- Sets the tension of a rubber track by holding a sliding bar away from a fixed lug.
- Datum: the inner face of a 10 mm steel plug that closes the bar's end. The stud passes through its 20.4 mm hole and is fixed there for good. Inside, the bar is hollow, 40 mm square.
- The lug is 20 mm thick with a 20.6 mm hole. In the set position it stands 99 to 119 mm from the datum.
- A nut on each side of the lug sets the stud. The bar must be able to move 25 mm away from the lug and 71 mm toward it.
- The outer nut must not come off when slackened.
- The track pushes the stud against the lug with up to 12 kN.
- Mud and water; worked by spanner.
- 300 a year.

The holes suit M20. Its core of 225 mm² carries 12 kN at 53 MPa, so S355 bright bar is enough, and it welds well to the plug.

The length follows from the travel. With the bar 71 mm nearer the lug, the inner nut, 18 mm high, lies right against the plug. A weld on that face would be in its way. So a plain tail of 20 mm reaches into the hollow bar, and the stud is welded on the plug's inner face.

With the bar 25 mm further out, the outer nut ends 162 mm from the datum. A 4 mm cross hole at 164 mm takes a spring pin, whose near side stops the nut there. The pin lies beyond both nuts, so its hole weakens no loaded section. The stud ends 10 mm further on, with a 2 mm chamfer to start the nuts.

CAD program (OpenSCAD, mm):

```openscad
// Tension stud. z = 0 is the plug's inner face. The plain tail is welded there, so the nut can run right up to the plug.

$fn = 96;

STUD_D = 20;
PLATE = 10;
SLIDE_L = 240;
FORK_L = 115;
TAKE_UP = 25;
LUG_Y = 464;
STOP_PIN = [4, 30];  // diameter, length
STUD_TAIL = 20;
LUG_T = 20;
NUT_T = 18;  // M20
CHAMFER = 2;
PLUG_Y = FORK_L + PLATE + SLIDE_L;
STOP_PIN_Y = LUG_Y + LUG_T + NUT_T + TAKE_UP + STOP_PIN[0] / 2;
TENSION_STUD_TO = STOP_PIN_Y - PLUG_Y + 10;

module stud() {
    difference() {
        rotate_extrude()
            polygon([
                [0, -STUD_TAIL],
                [STUD_D / 2, -STUD_TAIL],
                [STUD_D / 2, TENSION_STUD_TO - CHAMFER],
                [STUD_D / 2 - CHAMFER, TENSION_STUD_TO],
                [0, TENSION_STUD_TO]
            ]);

        // stop pin hole
        translate([0, 0, STOP_PIN_Y - PLUG_Y])
            rotate([0, 90, 0])
                cylinder(d = STOP_PIN[0], h = 2 * STUD_D, center = true);
    }
}

stud();
```
